An animal chair with polycarbonate side walls has to be bolted down to a steel seat plate, and come off again for washing. Design the foot that joins one wall to the plate. Both sides take the same piece, so four a year.

The datum is the line where the wall's outer face meets the plate, at mid-length of the foot. The wall is 9.5 mm thick and has M4 threads at heights of 43, 24, 43, 24 and 43 mm, at -80, -40, 0, 40 and 80 mm along. The plate has 6.6 mm holes 23 mm out from the wall, at ±76 mm along, for M6 screws, and ends 55 mm out. A front cross band closes the chair at 107.5 mm along; towards the rear the wall goes on to 115.5 mm. Another part starts on the wall 83 mm above the plate.

Worst case, the animal jerks forward or back with 200 N at 528 mm above the plate, and the two feet share it.

The jerk tries to lift one end of both feet: 200 x 528 / 152 = 695 N, or 347 N at one screw of each. That force runs down the upright leg and bends the flat one towards the screw, 19.8 mm away. Spread over 40 mm, 3.18 mm of thickness gives 347 x 19.8 / 67 mm³ = 102 MPa, well under half of what 6061-T6 stands.

So a stock angle does the job, sawn and drilled, with no weld to crack or trap dirt. The 63.5 mm leg covers both rows of wall threads and stays below the part above it. The 38.1 mm leg leaves 11.8 mm of metal beyond the M6 holes. At 215 mm long it reaches the front band and spreads the load over five screws, which is kind to threads in plastic.

The hole pattern is symmetrical end to end, so one piece fits left and right. Bare aluminium washes clean.

The model, in CadQuery:

```python
"""Foot angle. The origin is the datum; x points out from the wall, y up from the plate, and z along the foot."""

import cadquery as cq

SIDES = (1, -1)  # the two ends of the foot
CLEAR = {2.5: 2.9, 3: 3.4, 4: 4.5, 5: 5.5, 6: 6.6, 8: 9}
CHAIR_X = 105
ANGLE_T, FOOT_ANGLE, FOOT_L, DOCK_X, DOCK_PITCH = 3.18, (38.1, 63.5), 215, 128, 152
FOOT_SCREWS = [(-80, 43), (-40, 24), (0, 43), (40, 24), (80, 43)]


def angle_section(w, h, t):
    """An L with its outer corner at the origin."""
    return cq.Workplane("XY").polyline([(0, 0), (w, 0), (w, t), (t, t), (t, h), (0, h)]).close()


foot_holes = (
    cq.Workplane("YZ")
    .pushPoints([(z, y) for y, z in FOOT_SCREWS])
    .circle(CLEAR[4] / 2)
    .extrude(ANGLE_T)
)
dock_holes = (
    cq.Workplane("XZ")
    .pushPoints([(DOCK_X - CHAIR_X, s * DOCK_PITCH / 2) for s in SIDES])
    .circle(CLEAR[6] / 2)
    .extrude(-ANGLE_T)
)

angle = (
    angle_section(*FOOT_ANGLE, ANGLE_T)
    .extrude(FOOT_L / 2, both=True)
    .cut(foot_holes)
    .cut(dock_holes)
)

result = angle
```
